An airlock door, 216 mm wide and 10 mm thick, hangs on two friction hinges in front of a 12 mm acrylic panel, and a 3 mm sponge gasket between door and panel must be squeezed to 2 mm. This part carries the hinges' fixed leaves level with the door's outer face. From the hinge axis and the door's middle, the leaves have M4 countersunk screws at ±45 and ±77 mm, 12.5 mm below the axis, that reach 8 mm past the leaf; the panel offers M4 threads at ±97 mm on the same line, and the door's lower edge is 0.5 mm above the axis. The hinges turn with 1.4 N m each, the gasket pushes the hinge side outward with about 39 N, and 50 rails are needed a year.

The rail's thickness decides whether the door seals along its lower edge. Both hinge leaves are screwed down flat, so the rail has to be as thick as the door plus the squeezed gasket: 10 + 2 = 12 mm. Sheet acrylic varies in thickness, so I rout the rail from thicker sheet and face it to 2.0 mm more than its door measures.

It is 216 mm long, like the door, and 26 mm wide. Its upper edge stays 0.5 mm below the hinge axis, which leaves a 1 mm gap to the door.

The four hinge screws have M4 threads right through. Two 4.5 mm holes near the ends take the screws into the panel, outside the hinge leaves, so the rail comes off without force on a cemented joint.

As the door starts to open, hinge friction and gasket tip the rail about its lower edge, 14 mm from those two screws: (2 x 1,400 + 39 x 26.5) / 14 / 2 = 137 N each, which an M4 thread in an acrylic panel of this thickness can hold.

CAD program (CadQuery, mm):

```python
"""Hinge rail."""

import cadquery as cq

SIDES = -1, 1
GAP = 2
M4 = 4
M4_FREE = 4.5
DOOR = (216, 260)
DOOR_T = 10
HINGE_V = 59.5
HINGE_U = 61
RAIL_W = 26
HINGE_HOLES = [(x, y) for y in (12.5, -12.5) for x in (-16, 16)]  # moving leaf first
RAIL_SCREWS = [(s * 97, 47) for s in SIDES]


def hinge_holes(leaf):
    """Screws of a pair of hinges, along and across their axis: leaf 0 moves, leaf 1 is fixed."""
    return [(s * HINGE_U + x, y) for s in SIDES for x, y in HINGE_HOLES[2 * leaf:2 * leaf + 2]]


rail = (
    cq.Workplane("XY")
    .box(DOOR[0], RAIL_W, GAP + DOOR_T, centered=(True, True, False))
    .translate((0, -0.5 - RAIL_W / 2, 0))
    .faces(">Z").workplane(origin=(0, 0, 0))
    .pushPoints(hinge_holes(1))
    .hole(M4)
    .faces(">Z").workplane(origin=(0, 0, 0))
    .pushPoints([(u, v - HINGE_V) for u, v in RAIL_SCREWS])
    .hole(M4_FREE)
)

result = rail
```
